On the back of a demolition machine's arm, two quick couplings feed the breaker. Rubble falls on them. Design their cover.

- It is held on a steel block on the arm's back, with a top face 80 mm along the arm and 96 across, and two M10 threads 60 mm apart across the arm. Datum: the middle of that face.
- The couplings lie along the arm, 104 mm to each side and 45 mm below the datum, 37 mm across, from 65 mm behind it to 49 mm ahead. Their brackets reach 128 mm to each side.
- Hoses leave toward the front and rear, and the couplings are worked by hand from below.
- It will be hit and bent, and must be replaceable in minutes.
- 150 a year.

I treat this as a sacrificial piece: cheap, quick to change, and far enough from the couplings to be dented. It is a trough of 3 mm S355, laser cut, folded along both sides and powder coated, on two M10 screws.

At 190 mm long it overhangs the couplings by 30 mm or more at each end. The ends stay open for the hoses. The sides stand 155 mm from the middle on their inner faces, 27 mm outside the brackets and 32 mm from the couplings. They reach 76 mm below the block's face, which is over 10 mm lower than the couplings, so a glancing stone meets sheet first. The 32 mm are for gloved fingers, which come in from below and close over the coupling from outside. Sides set close round the brackets, at 130 mm, would leave 7 mm beside each coupling, which won't take a finger.

Above the couplings there are 26 mm of air for the sheet to give way. The folds have a 26 mm inner radius, and the lower corners are rounded 25 mm, so that nothing sharp catches a hose.

CAD program (CadQuery, mm):

```python
"""Coupling shield."""

import cadquery as cq

CLEAR = {3: 3.4, 4: 4.5, 5: 5.5, 6: 6.6, 8: 9, 10: 11, 12: 13.5, 16: 17}
SHIELD_L = 190
SHIELD_W = 157  # leaves room for gloved fingers beside the couplings
SHIELD_T = 3
SHIELD_SCREWS = [(0, -30), (0, 30)]


def make_coupling_shield():
    web = SHIELD_W - 28
    r = 26  # inside of the bends
    inner = web + r
    outer = inner + SHIELD_T
    foot = -r - 50
    return (
        cq.Workplane("YZ")
        .moveTo(-outer, foot)
        .lineTo(-outer, -r)
        .tangentArcPoint((-web, SHIELD_T), relative=False)
        .lineTo(web, SHIELD_T)
        .tangentArcPoint((outer, -r), relative=False)
        .lineTo(outer, foot)
        .lineTo(inner, foot)
        .lineTo(inner, -r)
        .tangentArcPoint((web, 0), relative=False)
        .lineTo(-web, 0)
        .tangentArcPoint((-inner, -r), relative=False)
        .lineTo(-inner, foot)
        .close()
        .extrude(SHIELD_L / 2, both=True)
        # rounded lower corners of the flanges
        .edges("|Y and <Z")
        .fillet(25)
        .faces(">Z")
        .workplane(origin=(0, 0, SHIELD_T))
        .pushPoints(SHIELD_SCREWS)
        .hole(CLEAR[10])
    )


result = make_coupling_shield()
```
